A small training quadcopter clamps its four arms under a flat centre plate, which also carries the control board and the battery strap. Design that plate. The datum is its centre, with x forward.

- Below: four arms, 7 mm wide, along the diagonals.
- M3 arm screws come from below at (±17.1, ±17.1). Their tips reach 3.0 mm above the arms and must end flush with captive nuts: flange 6.3 x 1.5 mm, toothed shank 4.2 x 0.9 mm.
- M2 screws come from below at (±10, ±10), and at 18.03 mm from the centre on both axes. Each takes a nut on top, 4 mm across flats.
- A 10 to 12 mm strap must pass down through the plate on either axis, between 11 and 16 mm from the centre.
- Loads: 28 N from the strap; 7 N upward on each arm, 82.5 mm out.
- Bare leads may touch it and must not short.
- Used outdoors, on damp grass. Low cost; 500 a year.

The plate has to insulate, cost little and hold many holes in register. I rout it from phenolic laminate: the sheet doesn't conduct, and 500 a year needs no dedicated tool. It is less stiff than carbon laminate, which would conduct.

The screw tips reach 3.0 mm above the arms and the nut flange takes 1.5 mm, so the sheet is 1.5 mm. That also holds the 0.9 mm shank.

The body is a 37 mm square. Ears of 4.8 mm radius leave 1.65 mm of plate round each nut flange. Lobes of 3.1 mm radius leave 2.0 mm round the M2 holes on the axes. Arcs blend both into the sides.

Four slots, 15 x 3 mm and centred 13 mm out, take the strap either way. They leave 2.4 mm to the nearest holes, and the strap bears on the 23 mm of plate between two slots.

The 4.2 mm holes stay square-edged for the nuts' teeth. The M2 holes are 2.2 mm, with a 0.3 mm lead-in underneath, where the screws enter.

The model, in CadQuery:

```python
"""Upper plate."""

import math
import cadquery as cq

STACK_PITCH = 20  # 20 x 20 M2 board pattern, shared with the inner arm screws
BOARD_PITCH = 25.5  # 25.5 x 25.5 M2 whoop board pattern, set as a diamond
CLAMP_PITCH = 34.2  # square of the outer arm screws
STACK_R = STACK_PITCH / math.sqrt(2)
POST_R = BOARD_PITCH / math.sqrt(2)
CLAMP_R = CLAMP_PITCH / math.sqrt(2)
ARM_ANGLES = (45, 135, 225, 315)
POST_ANGLES = (0, 90, 180, 270)
M2_HOLE = 2.2  # ISO 273 fine
LEAD_IN = 0.3  # on the side that a screw enters from
BLEND_R = 3
PLATE_T = 1.5
PLATE_W = 37
EAR_R = 4.8
EAR_BLEND_R = 4.5
LOBE_R = 3.1
STRAP_SLOT_R = 13  # centre of the frame to the middle of a slot
STRAP_SLOT_W = 3
STRAP_SLOT_L = 15  # for a battery strap of 10 to 12 mm
CLINCH_SHANK_D = 4.2


def polar(radius, angle):
    return radius * math.cos(math.radians(angle)), radius * math.sin(math.radians(angle))


CLAMP_HOLES = [polar(CLAMP_R, a) for a in ARM_ANGLES]
STACK_HOLES = [polar(STACK_R, a) for a in ARM_ANGLES]
POST_HOLES = [polar(POST_R, a) for a in POST_ANGLES]


def corners_on(body, centres, radius):
    """The corners where the circles round these centres run into the rest of the outline."""
    def is_corner(e):
        c = e.Center()
        on_side = abs(max(abs(c.x), abs(c.y)) - PLATE_W / 2) < 0.001
        return on_side and any(abs(math.hypot(c.x - x, c.y - y) - radius) < 0.001 for x, y in centres)
    return body.edges("|Z").filter(is_corner)


plate = (
    cq.Workplane("XY")
    .rect(PLATE_W, PLATE_W)
    .extrude(PLATE_T)
    .pushPoints(CLAMP_HOLES)
    .circle(EAR_R)
    .extrude(PLATE_T)
    .pushPoints(POST_HOLES)
    .circle(LOBE_R)
    .extrude(PLATE_T)
)
plate = corners_on(plate, CLAMP_HOLES, EAR_R).fillet(EAR_BLEND_R)
plate = corners_on(plate, POST_HOLES, LOBE_R).fillet(BLEND_R)

plate = (
    plate
    .polarArray(STRAP_SLOT_R, 0, 360, len(POST_ANGLES))
    .slot2D(STRAP_SLOT_L, STRAP_SLOT_W, 90)
    .cutThruAll()
    .pushPoints(CLAMP_HOLES)
    .circle(CLINCH_SHANK_D / 2)  # square-edged, for the press nut's teeth to bite
    .cutThruAll()
    .faces("<Z")
    .workplane(origin=(0, 0, 0))
    .pushPoints(STACK_HOLES + POST_HOLES)
    .cskHole(M2_HOLE, M2_HOLE + 2 * LEAD_IN, 90)
)

result = plate
```
